Where a bath mixer's supply connectors leave the tiles, a cover hides the hole and the connector's crank. It is seen at close range and gets splashed and wiped daily.

- It is held by the connector's G3/4 male thread, which starts 8 to 10 mm off the tiles and stands square to them.
- It must reach the tiles when screwed home by hand.
- The crank under it sweeps a radius of 21 mm, up to 8 mm off the tiles.
- The hole in the tiles may be 36 mm across, with its centre 7.5 mm off the thread's axis.
- A union nut turns in front, its rear face 15.7 mm off the tiles at the closest.
- It carries no load.
- Needed: 40,000 a year, with a bright finish to match chromed taps.

The hole can reach 7.5 + 18 = 25.5 mm from the axis, so a 59 mm cover hides it with 4 mm to spare. At about 15 mm high, it stays behind the union nut.

A thin dome at 40,000 a year is press work: brass C260 sheet, blanked, drawn and pierced, then chromed. The centre is drawn inwards into a collar that reaches back to 10 mm off the tiles, and the G3/4 thread is cut in it on a lathe. The thread sets the sheet at 1.9 mm. About 1 mm of metal is left behind it, where 1.2 mm sheet would leave only 0.3 mm.

A short straight skirt meets the tiles, and a rounded shoulder leads into the crown. The generous radii let the sheet draw without tearing, and the underside stays clear of the crank.

CAD program (CadQuery, mm):

```python
"""Wall cover."""

import cadquery as cq

G34 = 26.441
COVER_D, COVER_H, COVER_SKIRT, COVER_CROWN = 59, 15.5, 7, (21, 13.8, 16)
COVER_T, COVER_HOLE, COVER_COLLAR = 1.9, 24.7, 5.5  # thick sheet, so that G3/4 can be cut in the drawn collar


def outline(points):
    """A face through corners (x, y), or (x, y, radius) where they are rounded."""
    corners = [p[:2] for p in points]
    sketch = cq.Sketch().polygon(corners + corners[:1])
    for x, y, *radius in points:
        if radius:
            sketch.reset().vertices(cq.selectors.NearestToPointSelector((x, y, 0))).fillet(radius[0])
    return sketch.reset()


COVER = [(COVER_D / 2, 0), (COVER_D / 2, COVER_SKIRT, 5), COVER_CROWN, (COVER_HOLE / 2, COVER_H + 0.3, 2.6), (COVER_HOLE / 2, COVER_H - COVER_COLLAR)]


def cover_inside():
    """The underside of the cover, one thickness inside its face."""
    corners = [cq.Vector(*p[:2]) for p in COVER]
    along = [(b - a).normalized() for a, b in zip(corners, corners[1:])]
    inward = [cq.Vector(-d.y, d.x) for d in along]
    shifts = [(u + v) * (COVER_T / (1 + u.dot(v))) for u, v in zip(inward[:1] + inward, inward + inward[-1:])]
    return [(r + shift.x, z + shift.y, *(v - COVER_T for v in rounding)) for (r, z, *rounding), shift in zip(COVER, shifts)]


cover = (
    cq.Workplane("XZ")
    .placeSketch(outline(COVER + cover_inside()[::-1]))
    .revolve(360, (0, 0, 0), (0, 1, 0))
)
# G3/4 thread in the drawn collar
cover = cover.cut(cq.Workplane("XY").circle(G34 / 2).extrude(COVER_H + 1))

result = cover
```
